This is the main housing part of a clip-on rangefinder, open at top and ends, and it carries every other piece; 10,000 are needed a year. From the middle of its rear face (x right, y forward, z up, mm) it takes an M7 x 0.5 eyepiece at x −21 and a 7 mm press-in bush at x 7.9, 6 mm glass discs in the front at x ±21, an M1.6 lever pivot at (23.4, 5.2) seated at z −4.5, a splitter bracket on two M1.6 screws at x −6.1 and −2.3, y 6.4, seated at z −4.1, an M1.6 adjusting screw from below at (−22.2, 7.6), two M2 foot screws at x −11.5, y 2.9 and 9.9, end plates at x ±32.9 and a cover at z 5.6. A 20.8 mm dial on the bush needs a reading mark at its left, and a stop for its 2 mm pin, which circles at radius 8.1, reaches within 1 mm of the wall and strikes with 102 N.

So many seats at fixed places, 10,000 times a year, call for a zinc die casting, with a slide for each long wall. The walls are 1.0 mm thick at the top and 1.3 mm at the floor, from 1.5° of draft, and the floor is hollowed to 1 mm to match. Bosses about 9 mm wide deepen the rear wall to about 3.2 mm at eyepiece and bush. Pillars and a pad rise from the floor for the pivot, bracket, foot and adjusting screws.

The stop is a cast lug, 3.2 x 2.2 mm and 1.8 mm high, which the pin overlaps by 0.8 mm. The bending at its root is 102 N × 1.5 mm / 1.85 mm³ = 83 MPa, which zinc carries. A post 4 mm across and 5.4 mm long bears the index line beside the dial.

Raised rims give the front wall depth for 1 mm recesses, in which the glass is cemented. Threads and press seat are finished in a jig and masked from the paint.

The model, in CadQuery:

```python
"""Body."""

from math import cos, radians, sin, tan
import cadquery as cq

FOOT_X = -11.5
NECK_W = 4.2
FOOT_SCREW = 2
FOOT_SCREW_SPAN = 7
LENGTH, DEPTH, WALL_H = 68, 12.8, 11.2
SLAB_T, BEVEL, LEDGE = 1.8, 1.4, 0.3
WALL_L = 65.8
WALL = 1
DRAFT = 1.5
CAST_R = 0.5
LUG_L, LUG_W, LUG_H = 3.2, 3.6, 4.6
RIB = 0.7  # dust ribs behind the seams
END_SCREW = 1.6
END_SCREW_SPAN = 5.4
BOSS_W, BOSS_L, SEAT_D = 9.2, 3.4, 7  # seats of eyepiece and bush
PILLAR_D, PILLAR_H = 4.2, 3.6
SET_SCREW = 1.6
GAP = 0.2
BREAK = 0.2
BASE = 42  # twice the eyepiece's distance from the middle
BEAM_Y = 8.1
GLASS_T = 1
WINDOW_D = 6
WINDOW_HOLE, BEZEL_D, BEZEL_H = 5, 8, 0.6
SPLITTER_H = 7
BRACKET_T = 0.6
BRACKET_SOLE = 4.4
LEAF_L = 8.6
TAB_W = 4.2
TAB_L = 7.6
TAB_SCREW = 1.6
TAB_SCREW_SPAN = 3.8
HEIGHT_X, HEIGHT_Y, HEIGHT_GAP = -22.2, 7.6, 0.4  # the height screw stands clear of the foot
DIAL_X = 7.9
POST_X, POST_D, POST_L, LINE_W, LINE_DEPTH = -4.8, 4, 5.4, 0.4, 0.25
TRAVEL = 330  # degrees from the near stop to infinity
STOP_D = 2
STOP_LUG_L, STOP_LUG_W, STOP_LUG_H = 3.2, 2.2, 1.8
ARM, PIVOT_Y = 15.5, 5.2
PIVOT_L = 9
PIVOT_SCREW = 1.6
EYE_X, MID = -BASE / 2, DEPTH / 2
HALF_H = WALL_H / 2 + SLAB_T
PIVOT_X = DIAL_X + ARM
RIB_SPAN = DEPTH - 2 * (WALL + GAP)
BRACKET_Z = -SPLITTER_H / 2 - BRACKET_T
TAB_AT = (BRACKET_SOLE + LEAF_L + TAB_L / 2, MID - BEAM_Y)
TAB_X = EYE_X + TAB_AT[0]
STOP_ANGLE = (360 - TRAVEL) / 2
STOP_R = (STOP_D + STOP_LUG_W) / 2 / sin(radians(STOP_ANGLE))
STOP_AT = (STOP_R * cos(radians(STOP_ANGLE)), -STOP_R * sin(radians(STOP_ANGLE)))


def wall_at(z):
    """Thickness of the drafted walls at z above the optical axis."""
    return WALL + (WALL_H / 2 - z) * tan(radians(DRAFT))


def cast_block(length, width, height):
    """A block that tapers upward by the draft, with all edges rounded but those it stands on."""
    return (
        cq.Workplane("XY")
        .rect(length, width)
        .extrude(height, taper=DRAFT)
        .edges("not <Z")
        .fillet(CAST_R)
    )


def slab():
    """The bevelled plate that is the body's floor and, upside down, the cover; each end plate seats on a lug and a rib."""
    lug = cast_block(2 * LUG_L, LUG_W, LUG_H)
    seats = (
        cq.Workplane("XY")
        .rarray(WALL_L, 1, 2, 1)
        .rect(2 * RIB, RIB_SPAN)
        .extrude(RIB, taper=DRAFT)
        .union(lug.translate((-WALL_L / 2, 0, 0)))
        .union(lug.translate((WALL_L / 2, 0, 0)))
        .intersect(cq.Workplane("XY").box(WALL_L, DEPTH, WALL_H))  # seats without draft, so that the plates clamp flat
    )
    plate = (
        cq.Workplane("XY", origin=(0, 0, -SLAB_T))
        .box(LENGTH, DEPTH + 2 * LEDGE, SLAB_T, centered=(True, True, False))
        .edges("|X and <Z")
        .chamfer(BEVEL)
    )
    hollow = cast_block(WALL_L - 2 * LUG_L, RIB_SPAN - 2 * RIB, SLAB_T - WALL)
    return seats.union(plate).cut(hollow.rotate((0, 0, 0), (1, 0, 0), 180))


def body_casting():
    """The body before its seats and screw holes are made; the origin is the middle of the rear face."""
    floor = WALL - HALF_H

    # bosses for eyepiece and bush
    boss = cast_block(BOSS_W, 2 * BOSS_L, HALF_H - WALL + BOSS_W / 2)
    inside = cq.Workplane("XY", origin=(0, WALL / 2, 0)).box(
        LENGTH, DEPTH, 2 * HALF_H, centered=(True, False, True)
    )
    body = (
        boss.translate((EYE_X, 0, floor))
        .union(boss.translate((DIAL_X, 0, floor)))
        .intersect(inside)
    )

    body = body.union(slab().translate((0, MID, -WALL_H / 2)))  # floor

    wall = (
        cq.Workplane("YZ")
        .polyline([
            (0, -WALL_H / 2),
            (wall_at(-WALL_H / 2), -WALL_H / 2),
            (WALL, WALL_H / 2),
            (0, WALL_H / 2),
        ])
        .close()
        .extrude(WALL_L / 2, both=True)
    )
    body = body.union(wall).union(wall.mirror("XZ", (0, MID, 0)))

    # pillars for the foot screws
    body = body.union(
        cq.Workplane("XY", origin=(FOOT_X, MID, floor))
        .rarray(1, FOOT_SCREW_SPAN, 1, 2)
        .circle(PILLAR_D / 2)
        .extrude(PILLAR_H, taper=DRAFT)
    )
    # pillar under the lever
    body = body.union(
        cq.Workplane("XY", origin=(PIVOT_X, PIVOT_Y, floor))
        .circle(PILLAR_D / 2)
        .extrude(HALF_H - WALL - PIVOT_L / 2, taper=DRAFT)
    )
    # pillar for the height screw
    body = body.union(
        cq.Workplane("XY", origin=(HEIGHT_X, HEIGHT_Y, floor))
        .circle(PILLAR_D / 2)
        .extrude(HALF_H - WALL + BRACKET_Z - HEIGHT_GAP, taper=DRAFT)
    )
    # seat of the splitter bracket
    body = body.union(
        cast_block(TAB_L, TAB_W, HALF_H - WALL + BRACKET_Z).translate((TAB_X, MID, floor))
    )
    floor_face = body.faces("|Z").filter(lambda f: abs(f.Center().z - floor) < 0.01).val()
    feet = [edge for wire in floor_face.innerWires() for edge in wire.Edges()]
    body = body.newObject(feet).fillet(CAST_R)

    # pad for the pedestal
    body = body.union(
        cq.Workplane("XY", origin=(FOOT_X, MID, -HALF_H))
        .box(NECK_W, DEPTH, BEVEL, centered=(True, True, False))
    )

    # stop lug
    body = body.union(
        cq.Workplane("XZ", origin=(DIAL_X + STOP_AT[0], 0, 0))
        .slot2D(STOP_LUG_L, STOP_LUG_W)
        .extrude(STOP_LUG_H)
    )

    # index post and its line
    body = body.union(
        cq.Workplane("XZ", origin=(POST_X, 0, 0))
        .circle(POST_D / 2 + POST_L * tan(radians(DRAFT)))
        .extrude(POST_L, taper=DRAFT)
    )
    body = body.edges(cq.selectors.NearestToPointSelector((POST_X, 0, 0))).fillet(CAST_R)
    body = body.cut(
        cq.Workplane("XZ", origin=(POST_X, -POST_L, 0))
        .rect(POST_D + GAP, LINE_W)
        .extrude(-LINE_DEPTH)
    )

    # windows
    body = body.union(
        cq.Workplane("ZX", origin=(0, DEPTH, 0))
        .rarray(1, BASE, 1, 2)
        .circle(BEZEL_D / 2)
        .extrude(BEZEL_H)
    )
    return (
        body.copyWorkplane(cq.Workplane("ZX", origin=(0, DEPTH + BEZEL_H, 0)))
        .rarray(1, BASE, 1, 2)
        .cboreHole(WINDOW_HOLE, WINDOW_D + 2 * GAP, GLASS_T, BEZEL_H + 2 * WALL)
    )


top = WALL_H / 2
result = (
    body_casting()
    .copyWorkplane(cq.Workplane("XZ"))
    .pushPoints([(EYE_X, 0), (DIAL_X, 0)])
    .cskHole(SEAT_D, SEAT_D + 2 * BREAK, 90, BOSS_L)
    .copyWorkplane(cq.Workplane("XY", origin=(FOOT_X, MID, top)))
    .rarray(1, FOOT_SCREW_SPAN, 1, 2)
    .hole(FOOT_SCREW)
    .copyWorkplane(cq.Workplane("XY", origin=(PIVOT_X, PIVOT_Y, top)))
    .pushPoints([(0, 0)])
    .hole(PIVOT_SCREW)
    .copyWorkplane(cq.Workplane("XY", origin=(HEIGHT_X, HEIGHT_Y, top)))
    .pushPoints([(0, 0)])
    .hole(SET_SCREW)
    .copyWorkplane(cq.Workplane("XY", origin=(TAB_X, MID, top)))
    .rarray(TAB_SCREW_SPAN, 1, 2, 1)
    .hole(TAB_SCREW)
)

# one bore along the body passes through both end lugs
result = result.cut(
    cq.Workplane("YZ", origin=(0, MID, -END_SCREW_SPAN / 2))
    .circle(END_SCREW / 2)
    .extrude(LENGTH / 2, both=True)
)
```
